- Carries the fixed bar to which both rear toe links of a buggy are jointed, so it holds the rear wheels straight.
- Datum: the front faces of two 45 mm square steel posts, centred 185 mm either side of the middle.
- The bar is steel, 30 wide, 50 high and 328 mm long. It lies across the vehicle with its centre 142.5 mm ahead of the posts, its underside on this part.
- Two 6 mm knees support the part from below, at 171 mm each side, reaching 60 mm forward.
- The drive unit's case comes to 183 mm from the posts.
- Each link pulls outward with up to 4.6 kN, sloping as much as 30° down.
- Three a year, outdoors.

The outward pulls balance within the bar, so the shelf mainly carries their downward share: 2 × 4.6 × sin 30° = 4.6 kN. From the knees' tips the lever is 82 mm, which makes 380 N m. The plate is 370 mm wide there and 10 mm thick, so it sees about 62 MPa.

It is S355, welded to the posts, the knees and the bar, and cut flat by laser. It reaches 166.5 mm forward. That leaves 9 mm ahead of the bar for a weld, and 17 mm to the drive unit. The rear edge is 400 mm long and bears on both posts. The front narrows to 280 mm, so the bar's ends overhang and the link joints can be reached from below.

The model, in CadQuery:

```python
"""Toe shelf.

x runs rearward from the bar's centre line, so the posts' front faces lie at x = 142.5; z runs up from the shelf's underside.
"""

import cadquery as cq

HALF = 45 / 2
CRADLE_Y = 185
CRADLE_POST_X = {"front": (-400, 277), "rear": (-300, 330)}
RACK_X = 165
LINK_PLATE_T = 10


def link_plate(axle):
    """A shelf in front of an axle's rear pair of posts."""
    back, wide = CRADLE_POST_X[axle][1] - HALF - RACK_X, CRADLE_Y + 15
    corners = [(-24, -140), (back - 25, -wide), (back, -wide), (back, wide), (back - 25, wide), (-24, 140)]
    return (
        cq.Workplane("XY")
        .polyline(corners)
        .close()
        .extrude(LINK_PLATE_T)
        .edges("|Z and (not >X)")
        .fillet(8)
    )


result = link_plate("rear")
```
